This part joins a drone's leg to the skid it lands on, at a rate of 100 a year. The leg is an 18 × 1 mm tube that ends 10 mm above the skid's axis and has a 3.2 mm cross hole 38 mm above that axis, square to the skid; the skid is a 12 mm tube that runs straight through at right angles to the leg. In a hard landing the ground pushes up with 185 N, with the leg leaning 14° sideways, and the joint is wet, gritty and shaken by the rotors.

Two tubes of different size cross almost touching, so I print a tee in PA12 with a bore for each. Both bores are 0.2 mm over the tube, which leaves a film for glue. The skid passes right through a 106 mm barrel, so the skid tube is not cut or drilled at its most loaded place.

The leg sits 43 mm deep on a solid seat, with 3.9 mm of plastic between it and the skid. Along the leg the landing gives 180 N on the tube's 53 mm² end, or 3.4 MPa.

An M3 cross bolt secures the leg if the glue lets go, and flat seats for its head and nut are sunk into the round wall. Two 6 mm gussets brace the leg against the barrel when the skid drags or lands nose first.

The model, in FreeCAD:

```python
"""Skid tee."""

import FreeCAD as App
import Part
from FreeCAD import Vector

SIDES = (1, -1)
LEG_D = 18
LEG_REACH = 360
LEG_TOP = 20
LEG_LENGTH = 330
LEG_CROSS_BOLT = 38  # over the skid's axis
SKID_D = 12

X = Vector(1, 0, 0)
Y = Vector(0, 1, 0)
Z = Vector(0, 0, 1)


def turned(profile, out, axis):
    """Revolves (radius, height) points about the axis."""
    points = [out * r + axis * h for r, h in profile]
    half = Part.Face(Part.makePolygon(points + points[:1]))
    return half.revolve(Vector(0, 0, 0), axis, 360)


skid = turned([(0, -53), (9, -53), (11, -48), (11, 48), (9, 53), (0, 53)], Z, Y)
leg = turned([(0, 0), (9.5, 0), (12.5, 10), (12.5, 50), (11, 53), (0, 53)], X, Z)

outline = [(-48, 6), (48, 6), (48, 10), (11, 49), (-11, 49), (-48, 10)]
points = [Vector(-3, y, z) for y, z in outline]
web = Part.Face(Part.makePolygon(points + points[:1])).extrude(Vector(6, 0, 0))

tee = skid.fuse(leg).removeSplitter()
tee = tee.fuse(web).removeSplitter()

tee = tee.cut(Part.makeCylinder((SKID_D + 0.2) / 2, 106, Vector(0, -53, 0), Y))
leg_end = LEG_REACH - LEG_TOP - LEG_LENGTH
tee = tee.cut(Part.makeCylinder((LEG_D + 0.2) / 2, 53 - leg_end, Vector(0, 0, leg_end), Z))
tee = tee.cut(Part.makeCylinder(3.2 / 2, 26, Vector(-13, 0, LEG_CROSS_BOLT), X))
for s in SIDES:
    tee = tee.cut(Part.makeCylinder(9 / 2, 1.5, Vector(s * 11.5, 0, LEG_CROSS_BOLT), X * s))

result = tee.removeSplitter()
Part.show(result)
```
